Design the guard round a robotic mower's cutting disc. It rises and falls with the cutter, keeps feet and stones from the blades at the front, and must still let grass in. We make 8,000 mowers a year.

Heights are from the underside of the motor housing, on the disc's axis, downward. The housing has four bosses for 3.5 mm screws on a 31 mm radius, at 45° to the direction of travel. Inside them, a seal boss 28 mm across reaches 7 mm down, and the washers and heads of four motor screws reach 3 mm down within a 47 mm circle. A rubber bellows with a 52 mm hole is clamped between housing and guard; its foot is 1.7 mm thick and should be pressed to 1.4 mm. The disc's hub starts 8 mm down, 20 mm across, and widens to 40 mm at 13 mm down. The disc is 268 mm across, and its top is 19 mm down at its highest. The blades sweep 300 mm, 33 mm down. Above the guard, keep below the housing's underside plus 10 mm outside a 55 mm radius.

If the mower drives into a stone, the front edge takes up to 100 N backward. It lives in wet clippings.

A dished ring covers the disc from above. Its outer wall has a 320 mm diameter and leaves about 7 mm to the blade tips. The wall stops about 7 mm above the blades so that grass can enter. Only the front 126° has a comb: 15 teeth at a pitch of 25 mm, which reach 6 mm below the blades.

One tooth may take the whole 100 N at its tip, 14 mm below the wall. Its root of 9 × 4.2 mm then sees about 53 MPa, which PP-GF30 holds, though without much to spare. At the screws, 39 mm higher, the same push pulls about 45 N on each of two.

Injection moulding forms ring, teeth and ribs together. The plate is only 2.6 mm thick, so ten ribs above and ten below, set between each other, stiffen it. A collar 1.4 mm high round the centre hole meets the housing, centres the bellows and limits its squeeze.

CAD program (FreeCAD, mm):

```python
"""Guard. z points up along the disc's axis, the motor housing's underside lies at z = 83, and the front is toward -y."""

import math
import FreeCAD as App
import Part
from FreeCAD import Vector

DRAFT = 1
CLEAR = {2.2: 2.6, 2.9: 3.3, 3.5: 4, 4.2: 4.6, 3: 3.4, 4: 4.4}
GUARD_R, GUARD_Z, GUARD_HEM, COMB_Z, COMB_TEETH, GUARD_SCREW_R = 160, (79, 81.6), 58, 44, 15, 31
CUP_FLOOR = (83, 87)
Z_AXIS = Vector(0, 0, 1)


def oblong(w, h, r, x, z):
    """A rectangle's wire around (x, 0, z), with corners of radius r."""
    corners = [(1, -1), (1, 1), (-1, 1), (-1, -1)]
    if not r:
        points = [Vector(x + a * w / 2, b * h / 2, z) for a, b in corners]
        return Part.makePolygon(points + points[:1])
    arcs = []
    for k, (a, b) in enumerate(corners):
        centre = Vector(x + a * (w / 2 - r), b * (h / 2 - r), z)
        angles = [math.radians(90 * k - 90 + turn) for turn in (0, 45, 90)]
        arcs.append([centre + Vector(r * math.cos(t), r * math.sin(t), 0) for t in angles])
    edges = []
    for arc, following in zip(arcs, arcs[1:] + arcs[:1]):
        edges.append(Part.Arc(*arc).toShape())
        edges.append(Part.LineSegment(arc[-1], following[0]).toShape())
    return Part.Wire(edges)


def block(w, h, r, x, z0, z1, draft):
    """An oblong drawn from z0 to z1; it narrows on its way by the draft."""
    inset = abs(z1 - z0) * math.tan(math.radians(draft))
    foot = oblong(w, h, r, x, z0)
    end = oblong(w - 2 * inset, h - 2 * inset, r and r - inset, x, z1)
    return Part.makeLoft([foot, end], True, True)


def peg(x, y, z0, z1, d, draft):
    """A round boss or hole of diameter d at z0, which narrows toward z1 by the draft."""
    height = abs(z1 - z0)
    r1 = d / 2 - height * math.tan(math.radians(draft))
    return Part.makeCone(d / 2, r1, height, Vector(x, y, z0), Vector(0, 0, math.copysign(1, z1 - z0)))


def ring_of(count, radius, start=0):
    angles = [math.radians(start + 360 * k / count) for k in range(count)]
    return [(radius * math.cos(a), radius * math.sin(a)) for a in angles]


def spokes(count, r0, r1, z0, z1, start, wall):
    """Ribs from radius r0 to r1, rooted at z0."""
    rib = block(r1 - r0, wall, 0, (r0 + r1) / 2, z0, z1, 0.6)
    return [rib.rotated(Vector(), Z_AXIS, start + 360 * k / count) for k in range(count)]


def round_rim(body, rim, radius):
    """Fillets the circular edge of radius rim."""
    edges = [e for e in body.Edges if isinstance(e.Curve, Part.Circle) and abs(e.Curve.Radius - rim) < 1e-3]
    return body.makeFillet(radius, edges)


CUP_BOSSES = ring_of(4, GUARD_SCREW_R, 45)
GUARD_GATE = 57

under, top = GUARD_Z
profile = [(24.5, under), (GUARD_R - 3.4, under), (GUARD_R - 2.7, GUARD_HEM), (GUARD_R, GUARD_HEM),
           (GUARD_R - 0.8, top), (25.8, top), (25.75, CUP_FLOOR[0]), (24.6, CUP_FLOOR[0])]
points = [Vector(r, 0, z) for r, z in profile]
guard = Part.Face(Part.makePolygon(points + points[:1])).revolve(Vector(), Z_AXIS, 360)
guard = round_rim(guard, GUARD_R - 3.4, 3)
guard = round_rim(guard, GUARD_R - 0.8, 5.6)

teeth = []
for end in (COMB_Z, top - 7):
    tooth = block(4.2, 9, 0.8, GUARD_R - 0.3, GUARD_HEM, end, 0.6)
    teeth += [tooth.rotated(Vector(), Z_AXIS, -90 + 9 * (k - COMB_TEETH // 2)) for k in range(COMB_TEETH)]
guard = guard.multiFuse(teeth).removeSplitter()

ribs = spokes(10, 56, GUARD_R - 8, top - 1, top + 5, 0, 1.9) + spokes(10, 36, 110, under + 1, under - 4, 18, 1.9)
gate = peg(GUARD_GATE, 0, top - 1, top + 5, 4.2, DRAFT)
guard = guard.multiFuse(ribs + [gate]).removeSplitter()

guard = guard.cut([peg(x, y, top, under, CLEAR[3.5], 0.5) for x, y in CUP_BOSSES])

result = guard
Part.show(result)
```
